- Encloses a spindle's release cylinder, guides the fan's air forward round it and carries the fan shroud. Fine wood dust outside.
- z = 0 lies 1.5 mm behind the body; rearward. Heights from the axis.
- Continue the body's eight-sided outline: 140 mm wide, top +70, sole −68; top and side flats 76 mm, sole 104 mm. Ten grooves, 2 mm wide and 0.5 mm deep, run along each side flat at 7 mm pitch. The machine's slide touches the body's sole only.
- Body tongues, 3.2 mm inside the outline, reach z = 14.5; four M4 threads at z = 8.5 in the sloping faces, the upper two mid-slope, the lower two 13 mm down the slope from the side flats.
- Cylinder: 120 mm across, to z = 136.5. Sensors at z = 31 to 38 under the upper slopes; their setting screws, z = 66 to 82, need access from above. An air block on the cylinder, 32 mm wide, stands up through the cover's top to +75.5 at z = 62.5 to 91.5; it is fitted from above, after the cover.
- Access plate: z = 47.5 to 123.5, M4 screws mid-slope at z = 53.5 and 117.5.
- Shroud: four M4 screws from behind, 50.5 mm aside and 50.5 mm above or below the axis, at z = 138.
- Cables cross the top's front edge in a 15.9 mm gap. The terminal box's hood, 62 mm wide, covers the top there to z = 22.
- 1,500 yearly.

A long shell of constant outline suits an extrusion, sawn to 138 mm, milled and painted. 6063-T6 extrudes cleanly in a 3 mm wall.

- **Corner lugs:** four ribs 8 mm wide run inside the section. The upper two give the access plate's screws about 9 mm of metal where the wall alone has 3 mm. All four take the shroud's screws in their ends.
- **Front 47.5 mm:** the lugs are milled away there, to clear the body's tongues and the sensors.
- **Window:** 112 × 58 mm, from z = 56.5 to 114.5. It cuts through the top and into both slopes, so a key reaches the sensors' setting screws and the air block goes in from above. The plate's screws lie just before and behind it.
- **Sole:** set back 0.8 mm inside the outline, so the cover stays off the slide and can't tilt the spindle. The wall there is 2.2 mm.
- **Cable notch:** 15.9 mm wide and 18 mm long, open at the front edge, so the cover slides on over cables already laid.

The part in FreeCAD (millimetres):

```python
"""Rear cover.

Constants that end in _AT are distances from the mouth of the spindle's taper; z = 0 lies at COVER_AT, 337.5 mm behind it.
"""

import FreeCAD as App
import Part
from FreeCAD import Vector
from math import atan2, degrees, radians, sqrt, tan

WIDTH, AXIS_H, FLAT_W, SOLE_W, CORNER_R = 140, 68, 76, 104, 2
HALF = WIDTH / 2
NOSE_AT = 9
NOSE_L = 96
FLANGE_T = 11
BODY_AT = NOSE_AT + NOSE_L + FLANGE_T
BODY_L = 220
LUG_W = 8
GROOVES = 10
GROOVE_PITCH = 7
GROOVE_W = 2
GROOVE_DEPTH = 0.5
SEAM, COVER_L, COVER_WALL, COVER_SCREW_AT, LOW_SCREW_DROP = 1.5, 138, 3, 346, 13
SEAT_AT = BODY_AT + BODY_L
COVER_AT = SEAT_AT + SEAM
SOLE_RELIEF = 0.8
PLATE_AT = 385
PLATE_L = 76
PLATE_EDGE = 6
WINDOW_W = 112
WINDOW_L = 58
WINDOW_R = 8
BOSS_SQUARE = 101
CABLE_GAP = 15.875
COVER_NOTCH_L = 18

X, Y, Z = Vector(1, 0, 0), Vector(0, 1, 0), Vector(0, 0, 1)


def on_rear(points, z):
    return [App.Placement(Vector(x, y, z), App.Rotation()) for x, y in points]


def on_side(angle, radius, z):
    return App.Placement(Vector(), App.Rotation(Z, angle)) * App.Placement(Vector(radius, 0, z), App.Rotation(Y, 90))


CHAMFER_R = (HALF + FLAT_W / 2) / sqrt(2)
LOW_ANGLE = degrees(atan2(HALF - SOLE_W / 2, AXIS_H - FLAT_W / 2))


def cover_screw_places(z):
    places = [on_side(a, CHAMFER_R, z) for a in (45, 135)]
    for side in (1, -1):
        corner = App.Placement(Vector(side * HALF, -FLAT_W / 2, 0), App.Rotation(Z, 90 - side * (90 + LOW_ANGLE)))
        places.append(corner * App.Placement(Vector(0, -side * LOW_SCREW_DROP, z), App.Rotation(Y, 90)))
    return places


BOSSES = [(x * BOSS_SQUARE / 2, y * BOSS_SQUARE / 2) for x, y in ((1, 1), (-1, 1), (-1, -1), (1, -1))]
POINT = tan(radians(31)) / 2  # length of a drill's point for each mm of its diameter
PLATE_SCREWS = [on_side(a, CHAMFER_R, PLATE_AT - COVER_AT + z)
                for a in (45, 135) for z in (PLATE_EDGE, PLATE_L - PLATE_EDGE)]
# places, diameter, depth, pitch
COVER_HOLES = {
    "cover screws": (cover_screw_places(COVER_SCREW_AT - COVER_AT), 4.5, COVER_WALL + 1, 0),
    "plate screws": (PLATE_SCREWS, 4, 11, 0.7),
    "shroud screws": (on_rear(BOSSES, COVER_L), 4, 10, 0.7)}


def rod(d, z0, z1):
    return Part.makeCylinder(d / 2, z1 - z0, Vector(0, 0, z0))


def drill(shape, table):
    for places, d, depth, pitch in table.values():
        core, deep = round(d - pitch, 1), depth + 3 * pitch
        tip = core * POINT
        parts = [Part.makeCone(0, core / 2, tip, Vector(0, 0, -deep - tip))]
        if pitch:
            parts.append(rod(core, -deep, -depth))
        bit = rod(d, -depth, 0).multiFuse(parts)
        for place in places:
            shape = shape.cut(bit.transformed(place.toMatrix()))
    return shape


def outline(inset=0):
    """The eight-sided section of body and rear cover, or a line inset from it."""
    right = [(SOLE_W / 2, -AXIS_H), (HALF, -FLAT_W / 2), (HALF, FLAT_W / 2), (FLAT_W / 2, HALF)]
    points = [Vector(x, y, 0) for x, y in right + [(-x, y) for x, y in reversed(right)]]
    face = Part.Face(Part.makePolygon(points + points[:1]))
    return face.makeOffset2D(-inset) if inset else face


def cover_block():
    block = outline().extrude(Z * COVER_L)
    block = block.makeFillet(CORNER_R, [e for e in block.Edges if e.BoundBox.ZLength > 1])
    grooves = [
        Part.makeBox(2 * GROOVE_DEPTH, GROOVE_W, COVER_L,
                     Vector(side * HALF - GROOVE_DEPTH, (k - (GROOVES - 1) / 2) * GROOVE_PITCH - GROOVE_W / 2, 0))
        for side in (1, -1) for k in range(GROOVES)]
    sole = Part.makeBox(WIDTH, 2 * SOLE_RELIEF, COVER_L, Vector(-HALF, -AXIS_H - SOLE_RELIEF, 0))
    return block.cut(grooves + [sole])


def cover_room():
    """The space inside the walls, less the lugs."""
    room = outline(COVER_WALL).extrude(Z * COVER_L)
    lug_at = PLATE_AT - COVER_AT  # clears tongues and sensors
    lug_l = COVER_L - lug_at
    lug = Part.makeCylinder(LUG_W / 2, lug_l).fuse(Part.makeBox(HALF, LUG_W, lug_l, Vector(0, -LUG_W / 2, 0)))
    lug = lug.removeSplitter()
    for (x, y), a in zip(BOSSES, (45, 135, 180 + LOW_ANGLE, -LOW_ANGLE)):
        place = App.Placement(Vector(x, y, lug_at), App.Rotation(Z, a))
        room = room.cut(lug.transformed(place.toMatrix()))
    return room


cover = cover_block().cut(cover_room())

window = Part.makeBox(WINDOW_W, HALF, WINDOW_L,
                      Vector(-WINDOW_W / 2, 0, PLATE_AT + PLATE_L / 2 - COVER_AT - WINDOW_L / 2))
window = window.makeFillet(WINDOW_R, [e for e in window.Edges if e.BoundBox.YLength > 1])
cover = cover.cut(window)

# under the hood, a notch clears the cables
r = CABLE_GAP / 2
low_left, left = Vector(-r, HALF, -COVER_NOTCH_L), Vector(-r, HALF, COVER_NOTCH_L - r)
low_right, right = Vector(r, HALF, -COVER_NOTCH_L), Vector(r, HALF, COVER_NOTCH_L - r)
notch = Part.Wire([
    Part.LineSegment(low_left, left).toShape(),
    Part.Arc(left, Vector(0, HALF, COVER_NOTCH_L), right).toShape(),
    Part.LineSegment(right, low_right).toShape(),
    Part.LineSegment(low_right, low_left).toShape()])
cover = cover.cut(Part.Face(notch).extrude(Y * -COVER_WALL))

cover = drill(cover, COVER_HOLES)

result = cover.removeSplitter()
Part.show(result)
```
